Design a servo's upper housing over its gears. Datum: output axis, X toward the motor, Z from the bottom, mm.

It closes on a case at Z 19.6, outline 28.3 x 13.3, X -7.4 to 20.9; a 0.5 high spigot enters it. Four 1.4 tapping screws come from below to Z 22.8, at X -5.8 and 19.3, Y ±5.05.

The output's greased steel journal, 5.42 diameter, leaves through the roof with 75 N sideways. The gear's face is at Z 27.5; a rotating hub starts at Z 31.1. A 1.2 pin at X 7 ends at Z 29.0 and pushes with 55 N. Wheels up to 11.45 across turn about both axes.

The gear's lug, 30 degrees wide, radius 3.65 to 4.87, top at Z 28.55, must be stopped 95 degrees either side of -X. A chassis leg stands at Z 27.25 near X 15.

Splashes and grit; 100,000 a year.

The output's bore and the pin's upper seat decide how the last gears mesh. One mould core forms both, so no mismatch between mould parts can shift their 7 mm distance; uneven shrinkage and moisture still move it by up to about 0.3%, or 0.02 mm. The material is PA6-GF30, injection moulded, which also takes the screws' threads.

The bore is 5.5 mm, 0.08 mm over the journal, and a ring round it outside lengthens it to 2.6 mm. At 75 N the pressure is about 6 MPa. The pin's seat reaches Z 29.15 under a round boss.

Wheels of 11.45 mm don't fit between 1 mm walls in a 13.3 mm case. The room is therefore opened to a radius of 5.92 mm round both axes, leaving 0.73 mm of wall there.

The roof is 29.7 mm high over the output and steps down to 27.1 mm over the motor, clear of the leg. Two stops, 25 degrees wide, hang from the ceiling with their faces 110 degrees from -X; half the lug's width makes that 95.

CAD program (FreeCAD, mm):

```python
"""Top case."""

import FreeCAD as App
import Part
from FreeCAD import Vector
from math import radians, sqrt, tan

DRAFT = 0.6
CASE_L, CASE_W, CASE_H, CASE_R = 28.3, 13.3, 29.7, 0.7
LEAD_END = -7.4
MOTOR_END = LEAD_END + CASE_L
CASE_X = LEAD_END + CASE_L / 2
UPPER_SEAM = 19.6
SHOULDER, LOW_ROOF = 25.1, 27.1
STEP_X, STEP_R, SLOPE_X, ROOF_CHAMFER = 6.5, 0.3, 11.2, 0.55
BOSS_R, RING_R, RING_H = 3.6, 3.7, 0.5
PAD_END, PAD_W, PAD_DRAFT = 20, 11.6, 15
PANEL_X, PANEL_L, PANEL_W, PANEL_DEPTH = 15, 7.4, 9.4, 0.25
STUB_OUT, STUB_H = 0.4, 1.6
DIMPLE_D, DIMPLE_DEPTH, BOSS_DIMPLE_X = 1.7, 0.15, 7.6
SCREW_INSET = 1.6
WALL = 1
ROOF = CASE_H - WALL
SCREW_BOSS_R = 1.55
ROOM_R = 0.3
GEAR_ROOM_R = 5.92
CASE_HOLE_D, CASE_PILOT_D, CASE_PILOT_DEPTH = 1.55, 1.2, 4.2
SCREWS = [(x, y) for x in (LEAD_END + SCREW_INSET, MOTOR_END - SCREW_INSET) for y in (SCREW_INSET - CASE_W / 2, CASE_W / 2 - SCREW_INSET)]
MESHES = [(0.3, 8, 35), (0.25, 12, 44), (0.25, 12, 44), (0.35, 9, 31)]
CENTRES = [module * (small + large) / 2 for module, small, large in MESHES]
PIN_X = CENTRES[3]
STACK_TOP = 27.6
PIN_D, PIN_L, PIN_FOOT, PIN_PLAY, PIN_END_PLAY, PIN_BOSS_R = 1.2, 9.8, 19.2, 0.02, 0.15, 1.6
JOURNAL_BORE = 5.5
LUG_ANGLE = 30
STOP_ANGLE = 25
THRUST_R = 3.5
TRAVEL, OVERTRAVEL = 90, 5  # each way from neutral
UP = Vector(0, 0, 1)


def lean(height, draft=DRAFT):
    """How far a drafted wall moves in over this height."""
    return height * tan(radians(draft))


def outline(corners, z):
    """A closed wire at this level round square corners, each given as (x, y, radius)."""
    points = [Vector(x, y, z) for x, y, _ in corners]
    bends = []
    for i, (_, _, radius) in enumerate(corners):
        point = points[i]
        back = (points[i - 1] - point).normalize()
        ahead = (points[(i + 1) % len(points)] - point).normalize()
        middle = point + (back + ahead) * (radius * (1 - sqrt(0.5)))
        bends.append((point + back * radius, middle, point + ahead * radius))
    edges = []
    for i, (start, middle, end) in enumerate(bends):
        if corners[i][2] > 0:
            edges.append(Part.Arc(start, middle, end).toShape())
        edges.append(Part.makeLine(end, bends[(i + 1) % len(bends)][0]))
    return Part.Wire(edges)


def rectangle(x, length, width, radius, z):
    a, b = length / 2, width / 2
    return outline([(x + a, b, radius), (x - a, b, radius), (x - a, -b, radius), (x + a, -b, radius)], z)


def drafted_box(x, length, width, radius, z, height, draft=DRAFT):
    """A box with rounded corners that narrows from z; a negative height runs down."""
    inset = lean(abs(height), draft)
    return Part.makeLoft([
        rectangle(x, length, width, radius, z),
        rectangle(x, length - 2 * inset, width - 2 * inset, max(radius - inset, 0), z + height),
    ], True, True)


def drafted_cylinder(x, radius, height):
    return Part.makeCone(radius, radius - lean(height), height, Vector(x, 0, UPPER_SEAM))


def room_plan(z, inset=0.0):
    """The room's outline, which steps in round the four screw bosses."""
    a, b = CASE_L / 2 - WALL - inset, CASE_W / 2 - WALL - inset
    reach = SCREW_INSET + SCREW_BOSS_R + inset
    c, d = CASE_L / 2 - reach, CASE_W / 2 - reach
    r, boss_r = ROOM_R - inset, SCREW_BOSS_R + inset
    corners = [
        (a, d, r), (c, d, boss_r), (c, b, r),
        (-c, b, r), (-c, d, boss_r), (-a, d, r),
        (-a, -d, r), (-c, -d, boss_r), (-c, -b, r),
        (c, -b, r), (c, -d, boss_r), (a, -d, r),
    ]
    return outline([(CASE_X + x, y, radius) for x, y, radius in corners], z)


def roof_profile(inset):
    """The top case from the side, as a block across the case; with an inset, its ceiling."""
    far = MOTOR_END + WALL
    slope = (LOW_ROOF - SHOULDER) / (MOTOR_END - SLOPE_X)
    points = [
        (LEAD_END - WALL, UPPER_SEAM), (far, UPPER_SEAM), (far, SHOULDER - slope * WALL - inset), (SLOPE_X, LOW_ROOF - inset),
        (STEP_X - inset, LOW_ROOF - inset), (STEP_X - lean(CASE_H - LOW_ROOF) - inset, CASE_H - inset), (LEAD_END - WALL, CASE_H - inset),
    ]
    wire = Part.makePolygon([Vector(x, -CASE_W, z) for x, z in points + points[:1]])
    return Part.Face(wire).extrude(Vector(0, 2 * CASE_W, 0))


def gear_room():
    room = Part.makeLoft([room_plan(UPPER_SEAM), room_plan(CASE_H, lean(CASE_H - UPPER_SEAM))], True, True)
    room = room.fuse(drafted_cylinder(PIN_X, GEAR_ROOM_R, CASE_H - UPPER_SEAM)).removeSplitter()
    room = room.common(roof_profile(WALL)).removeSplitter()
    for x, radius in ((0, GEAR_ROOM_R), (PIN_X, BOSS_R - WALL + 0.1)):
        room = room.fuse(drafted_cylinder(x, radius, ROOF - UPPER_SEAM)).removeSplitter()
    panel_room = drafted_box(PANEL_X - WALL / 2, PANEL_L - WALL, PANEL_W - WALL, 0.5, UPPER_SEAM, LOW_ROOF - PANEL_DEPTH - WALL - UPPER_SEAM)
    return room.fuse(panel_room).removeSplitter()


def countersunk_hole(x, y, z, radius, sink_radius, depth, angle):
    """A hole that runs up from z, with its countersink at the bottom."""
    base = Vector(x, y, z)
    sink = Part.makeCone(sink_radius, 0, sink_radius / tan(radians(angle / 2)), base)
    return Part.makeCylinder(radius, depth, base).fuse(sink).removeSplitter()


part = drafted_box(CASE_X, CASE_L, CASE_W, CASE_R, UPPER_SEAM, CASE_H - UPPER_SEAM)
part = part.common(roof_profile(0)).removeSplitter()
top = max(part.Faces, key=lambda face: face.CenterOfMass.z)
part = part.makeChamfer(ROOF_CHAMFER, top.Edges)
part = part.makeFillet(STEP_R, [
    edge for edge in part.Edges
    if abs(edge.CenterOfMass.x - STEP_X) < STEP_R and LOW_ROOF + 0.5 < edge.CenterOfMass.z < CASE_H - 1
])

# boss over the gear pin, and the ring round the output
boss = Part.makeCone(BOSS_R, BOSS_R - 0.05, CASE_H - LOW_ROOF, Vector(PIN_X, 0, LOW_ROOF))
boss = boss.makeFillet(0.3, [edge for edge in boss.Edges if edge.CenterOfMass.z > CASE_H - 0.01])
part = part.fuse(boss).removeSplitter()
ring = Part.makeCone(RING_R, RING_R - 0.2, RING_H, Vector(0, 0, CASE_H))
part = part.fuse(ring).removeSplitter()

# pad over the motor's end, with its sunk panel
pad = drafted_box((STEP_X + PAD_END) / 2, PAD_END - STEP_X, PAD_W, 0, SHOULDER, LOW_ROOF - SHOULDER, PAD_DRAFT)
part = part.fuse(pad).removeSplitter()
part = part.cut(drafted_box(PANEL_X, PANEL_L, PANEL_W, 0.4, LOW_ROOF, -PANEL_DEPTH, PAD_DRAFT))
for x, z in ((PANEL_X, LOW_ROOF - PANEL_DEPTH), (BOSS_DIMPLE_X, CASE_H)):
    part = part.cut(Part.makeCone(DIMPLE_D / 2 - DIMPLE_DEPTH, DIMPLE_D / 2, DIMPLE_DEPTH, Vector(x, 0, z - DIMPLE_DEPTH)))
stub = drafted_box(CASE_X, CASE_L + 2 * STUB_OUT, CASE_W - 0.2, 0.4, UPPER_SEAM, STUB_H)
part = part.fuse(stub).removeSplitter()

# gear room, thrust ring, pin boss and the lug's two stops
part = part.cut(gear_room()).removeSplitter()
drop = ROOF - STACK_TOP
thrust_ring = Part.makeCylinder(THRUST_R, drop, Vector(0, 0, STACK_TOP))
pin_boss = Part.makeCylinder(PIN_BOSS_R, drop, Vector(PIN_X, 0, STACK_TOP))
stops = []
for side in (-1, 1):
    middle = 180 + side * (TRAVEL + OVERTRAVEL + (LUG_ANGLE + STOP_ANGLE) / 2)
    stop = Part.makeCylinder(GEAR_ROOM_R, drop, Vector(0, 0, STACK_TOP), UP, STOP_ANGLE)
    stops.append(stop.rotated(Vector(0, 0, 0), UP, middle - STOP_ANGLE / 2))
thrust_ring = thrust_ring.fuse(stops).removeSplitter()
part = part.fuse([thrust_ring, pin_boss]).removeSplitter()

part = part.cut(countersunk_hole(0, 0, STACK_TOP, JOURNAL_BORE / 2, JOURNAL_BORE / 2 + 0.2, CASE_H, 90))
part = part.cut(countersunk_hole(PIN_X, 0, STACK_TOP, (PIN_D + PIN_PLAY) / 2, PIN_D / 2 + 0.15, PIN_FOOT + PIN_L + PIN_END_PLAY - STACK_TOP, 90))
for x, y in SCREWS:
    part = part.cut(countersunk_hole(x, y, UPPER_SEAM, CASE_PILOT_D / 2, CASE_HOLE_D / 2, CASE_PILOT_DEPTH, 60))

result = part.removeSplitter()
Part.show(result)
```
